- Job: the head of a waitress-shaped serving robot, smooth and about life size, with lit eyes behind a dark visor.
- Datum: the head's centre line at the neck plate's top face; x forward.
- Top: 258 mm above the datum, which sets the robot's height.
- Neck plate: flat steel disc of 34 mm radius centred at x 7; two M5 screws from below at (-10, ±13), into a steel nut plate of 44 x 18 x 2 mm that is bonded to the floor inside the head.
- Neck post: 20 mm tube at x 23 with a weld round its foot, rising 172 mm into the head.
- Eye board: 116 x 34 mm, upright at x 53, centred 148 mm up. It is fitted through the face after the head is on.
- Visor: curved acrylic, 2.5 mm thick, about 154 x 107 mm, on a ring of foam tape 3 mm wide and 1.1 mm thick. It should end just below the surrounding surface.
- Load: a 150 N hand push.
- 300 a year; no seam may show.

The head is a closed hollow body that narrows to a 76 mm neck, far less than its 178 mm width, so no solid core could leave it. Two formed halves would leave a seam to fill. Rotational moulding makes it in one piece with a tool cheap enough for 300 a year. The material is nylon with a 3 mm wall, painted afterwards. The mould's parting line is sanded flush before that, so it doesn't show.

The mould also forms the visor's rebate. It is 4.1 mm deep: 2.5 for the visor, 1.1 for the tape and 0.5 to sink it. The tape takes up moulding tolerance. A router then cuts the window 6 mm inside the visor's outline, seen from the front. The rebate narrows inward, so this leaves a ledge for the tape that is about 5 mm wide at the sides and 3.7 at the chin. The tape and the visor's play of 0.5 mm take 3.5, so the cut has little to spare at the chin. The opening, about 142 mm wide, passes the eye board.

The neck ends in a flat floor with a 6 mm rounded edge. A 28 mm hole clears the post and its weld, and two 5.5 mm holes take the screws.

The model, in FreeCAD:

```python
"""Head. The origin is the head's centre, 148 above the neck plate's top face; x is forward."""

import math
import FreeCAD as App
import Part
from FreeCAD import Vector

WALL = 3
THIN = 2.5  # the visor
SHOULDER_X = -46
HEAD_AT = Vector(-69, 0, 1450)
HEAD = [  # height, back, widest line, front, half width
    (-165, -31, 7, 45, 38), (-138, -31, 7, 45, 38), (-116, -34, 7, 48, 40), (-100, -42, 9, 63, 47), (-85, -52, 10, 78, 57), (-65, -66, 8, 89, 68), (-30, -87, 3, 97, 83),
    (10, -99, 0, 98, 89), (45, -95, -1, 91, 85), (75, -78, -3, 72, 69), (95, -54, -3, 48, 47), (106, -28, -3, 23, 24), (110, -7, -3, 1, 4)]
NECK_FLOOR, NECK_FILLET = -148, 6  # from the head's centre
POST_X, NECK_SCREWS = SHOULDER_X - HEAD_AT.x, [(-10, 13), (-10, -13)]  # the neck post stands over the spine
POST_HOLE = 28  # clears the weld round the post
VISOR = [(0, 29), (22, 33), (49, 40), (68, 34), (77, 14), (68, -14), (46, -44), (21, -62), (0, -67)]  # y, z of one half
VISOR_SUNK = 0.5
VISOR_LEDGE = 6
TAPE = 1.1
REBATE = VISOR_SUNK + THIN + TAPE
CLEAR = {3: 3.4, 4: 4.5, 5: 5.5, 6: 6.6, 8: 9}  # clearance holes


def faired(rows, count, sizes):
    """Rows at even steps along a fair curve through the given ones; the first so many sizes of a row measure the step."""
    steps = [math.dist(a[:sizes], b[:sizes]) for a, b in zip(rows, rows[1:])]
    rates = [[(v - u) / h for u, v in zip(a, b)] for a, b, h in zip(rows, rows[1:], steps)]
    slopes = [rates[0], *rates]
    for _ in range(20):
        inner = [[(g * (3 * p - m) + h * (3 * q - n)) / (2 * (g + h)) for p, q, m, n in zip(*rates[k:k + 2], slopes[k], slopes[k + 2])] for k, (h, g) in enumerate(zip(steps, steps[1:]))]
        slopes = [[(3 * p - m) / 2 for p, m in zip(rates[0], inner[0])], *inner, [(3 * p - m) / 2 for p, m in zip(rates[-1], inner[-1])]]
    run, out = [sum(steps[:k]) for k in range(len(steps) + 1)], []
    for i in range(count):
        s = run[-1] * i / (count - 1)
        k = min(sum(r <= s for r in run), len(steps)) - 1
        t, h = (s - run[k]) / steps[k], steps[k]
        out.append([(1 + 2 * t) * (1 - t) ** 2 * a + t * (1 - t) ** 2 * h * p + t * t * (3 - 2 * t) * b + t * t * (t - 1) * h * q for a, b, p, q in zip(rows[k], rows[k + 1], slopes[k], slopes[k + 1])])
    return out


def level_ring(z, back, widest, front, half, count=24):
    """Points round a level section, clockwise from the front."""
    points = []
    for k in range(count):
        turn = 2 * math.pi * k / count
        c, s = math.cos(turn), math.sin(turn)
        depth = front - widest if c > 0 else widest - back
        points.append(Vector(widest + depth * c, -half * s, z))
    return points


def inset(rings, depth):
    """The rings' points, each moved inward square to the surface."""
    def rise(column, i):
        if 0 < i < len(column) - 1:
            return column[i + 1] - column[i - 1]
        return column[1] - column[0] if i == 0 else column[-1] - column[-2]
    columns = list(zip(*rings))
    return [[p + (ring[(j + 1) % len(ring)] - ring[j - 1]).cross(rise(columns[j], i)).normalize() * depth for j, p in enumerate(ring)] for i, ring in enumerate(rings)]


def ring_curve(points):
    """The closed curve through a ring's points, with even parameters."""
    curve = Part.BSplineCurve()
    curve.interpolate(Points=points, PeriodicFlag=True, Parameters=[float(k) for k in range(len(points) + 1)])
    return curve


def lofted(rings, seam_behind=False):
    """The solid through rings that lie one above the other, with level ends."""
    rings = [[Vector(p.x, p.y, ring[0].z) for p in ring] if i in (0, len(rings) - 1) else ring for i, ring in enumerate(rings)]
    curves = [ring_curve(ring) for ring in rings]
    if seam_behind:
        for curve in curves:
            curve.setOrigin(len(rings[0]) // 2 + 1)
    return Part.makeLoft([Part.Wire([curve.toShape()]) for curve in curves], True, False, False, 8)


def head_rings(depth):
    return inset([level_ring(*row) for row in faired(HEAD, 36, 5)], depth)


def head_body(depth=0.0):
    return lofted(head_rings(depth), seam_behind=True)  # keeps the seam out of the visor


def along_edge(edge, share):
    """Point and direction at that share of the edge's length."""
    u = edge.getParameterByLength(edge.Length * share)
    return edge.valueAt(u), edge.tangentAt(u)


def symmetric_outline(half, gap=0.0):
    """A fair closed outline from the points of one half, clockwise from the top; gap draws it in."""
    curve = Part.BSplineCurve()
    curve.interpolate(Points=[Vector(0, y, z) for y, z in [*half[:-1], *[(-y, z) for y, z in half[:0:-1]]]], PeriodicFlag=True)
    line = curve.toShape()
    if gap:
        spots = [along_edge(line, k / 80) for k in range(80)]
        curve = Part.BSplineCurve()
        curve.interpolate(Points=[spot + way.cross(Vector(gap, 0, 0)) for spot, way in spots], PeriodicFlag=True)
        line = curve.toShape()
    return line


def skin_drills():
    holes = [((POST_X, 0), POST_HOLE), *[(spot, CLEAR[5]) for spot in NECK_SCREWS]]
    return [Part.makeCylinder(d / 2, 24, Vector(x, y, NECK_FLOOR + 14), Vector(0, 0, -1)) for (x, y), d in holes]


def head_solid(depth=0.0):
    """The head down to the neck's floor, whose edge is rounded."""
    rings, radius = head_rings(depth), NECK_FILLET - depth
    above = [ring for ring in rings if ring[0].z > NECK_FLOOR + NECK_FILLET + 2]
    centre_x = sum(p.x for p in above[0]) / len(above[0])
    edge = [[Vector(p.x, p.y, NECK_FLOOR + NECK_FILLET - radius * math.sin(turn)) + Vector(centre_x - p.x, -p.y, 0).normalize() * (radius * (1 - math.cos(turn))) for p in rings[len(rings) - len(above) - 1]]
            for turn in map(math.radians, (90, 60, 30, 0))]
    return lofted(edge + above)


def visor_cone(grow=0.0):
    """What lies inside the visor's edge, grown along the skin. It spreads from the head's centre, so the edge stands about square to the skin."""
    skin, line, rays = max(head_body().Faces, key=lambda f: f.Area), symmetric_outline(VISOR), []
    surface = skin.Surface
    for step in [(k + 0.5) / 48 for k in (*range(12, 48), *range(12))]:
        spot, way = along_edge(line, step)
        hits = Part.Line(spot, spot + Vector(1, 0, 0)).intersectCS(surface)[0]
        edge = max([Vector(p.X, p.Y, p.Z) for p in hits], key=lambda p: p.x)
        out = skin.normalAt(*surface.parameter(edge))
        along = Vector(-(out.y * way.y + out.z * way.z) / out.x, way.y, way.z)
        rays.append(edge + out.cross(along).normalize() * grow)
    return Part.makeLoft([Part.Wire([ring_curve([ray * (x / ray.x) for ray in rays]).toShape()]) for x in (20, 110)], True, True)


def rebated_head(depth=0.0):
    """All that lies more than depth under the moulded surface."""
    rebate = visor_cone(depth).cut(head_body(REBATE + depth))
    if depth:
        corner = [e for e in rebate.Edges if e.BoundBox.XMax < 105]  # all others reach the cone's end at 110
        rebate = rebate.makeFillet(depth, corner)  # the wall follows the rebate's corner
    return head_solid(depth).cut(rebate)


head = rebated_head().cut(rebated_head(WALL))
opening = Part.Face(Part.Wire([symmetric_outline(VISOR, VISOR_LEDGE)])).extrude(Vector(120, 0, 0))
head = head.cut(opening)
for drill in skin_drills():
    head = head.cut(drill)

result = head
Part.show(result)
```
